Design the gear for the middle stages of a tiny servo drive, three to a drive and six drives to a robot hand: 36,000 a year. It is driven at 2.25:1 by a steel pinion 5.85 mm away, with 12 teeth of module 0.3, 20° pressure angle and a profile shift of +0.3. It passes its torque to the next pinion on its own axis, whose teeth are cut down to 3.7 mm diameter as a seat. The room round it is 9.1 mm wide at its mouth, and its draft narrows it to 9.0 mm at the innermost of the three. Along the axis the gears of the other axle leave 1.3 mm, and both stacks float by 0.1 mm each way. The most loaded one carries 0.155 N m, which is 38 N at the teeth. It runs in grease, indoors.

The ratio and the pinion give 27 teeth of module 0.3. A profile shift of -0.3 balances the pinion's +0.3 and keeps the centres at 5.85 mm. The tip diameter is 8.52 mm, so at the innermost gear 0.24 mm stays free to each wall.

The gear is 0.8 mm wide. That leaves 0.25 mm to each neighbour, and still 0.05 mm when both stacks float toward each other. On so narrow a face, 38 N gives about 38 / (3.14 x 0.3 x 0.8 x 0.1) = 500 MPa at the tooth root, which calls for hardened steel. The material is 16MnCr5, turned, hobbed and case-hardened.

A plain press fit on a 3.7 mm seat would have little length to hold the torque. The hole is therefore broached to the shape of the pinion's cut-down teeth. It is 0.02 mm tight on their tips and 0.05 mm clear at their roots.

CAD program (CadQuery, mm):

```python
"""Spur gear."""

import math
import cadquery as cq

TIGHT = 0.02
GEAR_MODULE, PINION_TEETH, GEAR_TEETH, GEAR_SHIFT, GEAR_BACKLASH = 0.3, 12, 27, 0.3, 0.025
GEAR_W = 0.8
SPLINE_D = 3.7


def tooth_half(r, module, teeth, shift, backlash, angle=20, helix=0.0):
    """Half the degrees that an involute tooth spans at radius r."""
    pitch_r = module * teeth / 2 / math.cos(math.radians(helix))
    pressure = math.atan(math.tan(math.radians(angle)) / math.cos(math.radians(helix)))
    roll = math.acos(min(pitch_r * math.cos(pressure) / r, 1))
    return math.degrees((math.pi / 2 + 2 * shift * math.tan(math.radians(angle))) / teeth - backlash / 2 / pitch_r + math.tan(pressure) - pressure - math.tan(roll) + roll)


def gear_face(module, teeth, shift, backlash=GEAR_BACKLASH, tip_d=0.0, root_gap=0.0):
    """Spur teeth of 20 degrees, the first on +X; with tip_d they are cut down to it."""
    root_r, tip_r = module * (teeth / 2 - 1.25 + shift) + root_gap, tip_d / 2 or module * (teeth / 2 + 1 + shift)
    start = max(module * teeth / 2 * math.cos(math.radians(20)), root_r)
    middle = (start + tip_r) / 2

    def flank(k, way, r):
        a = math.radians(360 * k / teeth + way * tooth_half(r, module, teeth, shift, backlash))
        return r * math.cos(a), r * math.sin(a)

    outline = cq.Workplane("XY").moveTo(*flank(0, -1, root_r))
    for k in range(teeth):
        if root_r < start:
            outline = outline.lineTo(*flank(k, -1, start))
        outline = (
            outline.threePointArc(flank(k, -1, middle), flank(k, -1, tip_r))
            .threePointArc(flank(k, 0, tip_r), flank(k, 1, tip_r))
            .threePointArc(flank(k, 1, middle), flank(k, 1, start))
        )
        if root_r < start:
            outline = outline.lineTo(*flank(k, 1, root_r))
        outline = outline.threePointArc(flank(k + 0.5, 0, root_r), flank(k + 1, -1, root_r))
    return outline.close()


def spline_face():
    """The hole that takes a pinion's cut-down teeth, tight on their tips."""
    return gear_face(GEAR_MODULE, PINION_TEETH, GEAR_SHIFT, 0, SPLINE_D - TIGHT, 0.05)


teeth = GEAR_TEETH
shift = GEAR_SHIFT
width = GEAR_W

gear = gear_face(GEAR_MODULE, teeth, -shift).extrude(width)
gear = gear.cut(spline_face().extrude(width))

result = gear
```
